A helium pressure vessel of 9 kg stands upright on a compressor's floor. This part is its foot. Heights are from the floor, radii from the vessel's axis.

- Vessel: domed bottom of weldable steel, 160.8 mm outside diameter, crown radius 180 mm, knuckle radius 20 mm. The lowest point of the crown is to sit 2 mm above the floor.
- Floor: four M6 screws with captive 12 mm washers, equally spaced on a 180 mm circle. They stay in the floor when the vessel is changed and are tightened from above.
- A gas coupling sticks out radially on one side, its axis 44.5 mm up and its body 33 mm across. Tightened screws must not lie under it.
- Load: 250 N sideways, 380 mm up.
- Outside diameter: at most 220 mm.
- Quantity: 3,000 a year.

The vessel must drop over standing screws and be held at the right height on a rounded bottom. The ring is 2 mm S235, which welds to the vessel. Its flange is 200 mm across. The collar rises at 68° and meets the dome nearly square at a radius of 67.9 mm, 15.3 mm up, close to where crown and knuckle join. Its lip is trimmed level, so a small wedge opens outward for the weld.

Four keyholes lie on the 180 mm circle. The 14 mm eyes pass the washers, and the 8 mm slots run 28° round from them. They end 14° short of the coupling's direction, so the tightened screws stand beside it.

A laser cuts the blank, and a press flanges the collar with a 4 mm inside radius, twice the thickness. The keyholes are pierced afterwards, so flanging cannot distort them. The shove puts up to 95 Nm / 0.18 m = 530 N on one screw; the flange's bending there needs a test.

The model, in FreeCAD:

```python
"""Base ring."""

import math

import FreeCAD as App
import Part
from FreeCAD import Vector

INCH = 25.4
SHELL_D = 6 * INCH
CAP_T = 4
SLIP = 0.4  # play on diameter between the vessel's tube and the domed end that goes over it
CAP_D = SHELL_D + SLIP + 2 * CAP_T
CROWN_R = 180
KNUCKLE_R = 20
BOTTOM_Z = 2
KNUCKLE_X = CAP_D / 2 - KNUCKLE_R
DOME_H = CROWN_R - math.sqrt((CROWN_R - KNUCKLE_R) ** 2 - KNUCKLE_X**2)
BASE_D, BASE_T, BASE_BEND_R, COLLAR_ANGLE = 200, 2, 4, 68
SLOTS, SLOT_CIRCLE, SLOT_W, SLOT_CORNER_R, EYE_D = 4, 180, 8, 2.5, 14
EYE_ANGLE, SLOT_ARC = 48, 28
COLLAR_A = math.radians(COLLAR_ANGLE)
WAY = Vector(math.cos(COLLAR_A), 0, -math.sin(COLLAR_A))  # down the collar
LIP = Vector(KNUCKLE_X, 0, BOTTOM_Z + DOME_H) + WAY * KNUCKLE_R  # where the cap sits
Z_AXIS = Vector(0, 0, 1)


def ring_profile():
    """Half section of the flat base, the bend and the collar, level at the lip."""
    outer_r = BASE_BEND_R + BASE_T
    center = LIP + Vector(math.sin(COLLAR_A), 0, math.cos(COLLAR_A)) * outer_r
    center = center + WAY * ((outer_r - center.z) / WAY.z)

    def bend(radius):
        return [
            center + Vector(-math.sin(a), 0, -math.cos(a)) * radius
            for a in (0, COLLAR_A / 2, COLLAR_A)
        ]

    under, upper = bend(outer_r), bend(BASE_BEND_R)
    lip_out = LIP + Vector(BASE_T / math.sin(COLLAR_A), 0, 0)
    rim_low = Vector(BASE_D / 2, 0, 0)
    rim_high = Vector(BASE_D / 2, 0, BASE_T)
    edges = [
        Part.LineSegment(rim_low, under[0]).toShape(),
        Part.Arc(*under).toShape(),
        Part.LineSegment(under[2], LIP).toShape(),
        Part.LineSegment(LIP, lip_out).toShape(),
        Part.LineSegment(lip_out, upper[2]).toShape(),
        Part.Arc(upper[2], upper[1], upper[0]).toShape(),
        Part.LineSegment(upper[0], rim_high).toShape(),
        Part.LineSegment(rim_high, rim_low).toShape(),
    ]
    return Part.Face(Part.Wire(edges))


def keyholes():
    r_in, r_out = (SLOT_CIRCLE - SLOT_W) / 2, (SLOT_CIRCLE + SLOT_W) / 2
    section = Part.makePolygon([
        Vector(r_in, 0, 0),
        Vector(r_out, 0, 0),
        Vector(r_out, 0, BASE_T),
        Vector(r_in, 0, BASE_T),
        Vector(r_in, 0, 0),
    ])
    slot = Part.Face(section).revolve(Vector(0, 0, 0), Z_AXIS, SLOT_ARC)
    # upright edges at the far end; the eye takes up the near end
    corners = [e for e in slot.Edges if e.BoundBox.ZLength > BASE_T / 2 and e.CenterOfMass.y > 1]
    slot = slot.makeFillet(SLOT_CORNER_R, corners)
    eye = Part.makeCylinder(EYE_D / 2, BASE_T, Vector(SLOT_CIRCLE / 2, 0, 0))
    keyhole = slot.fuse(eye).removeSplitter()
    return [
        keyhole.rotated(Vector(0, 0, 0), Z_AXIS, EYE_ANGLE + i * 360 / SLOTS)
        for i in range(SLOTS)
    ]


ring = ring_profile().revolve(Vector(0, 0, 0), Z_AXIS, 360)
ring = ring.cut(keyholes()).removeSplitter()

result = ring
Part.show(result)
```
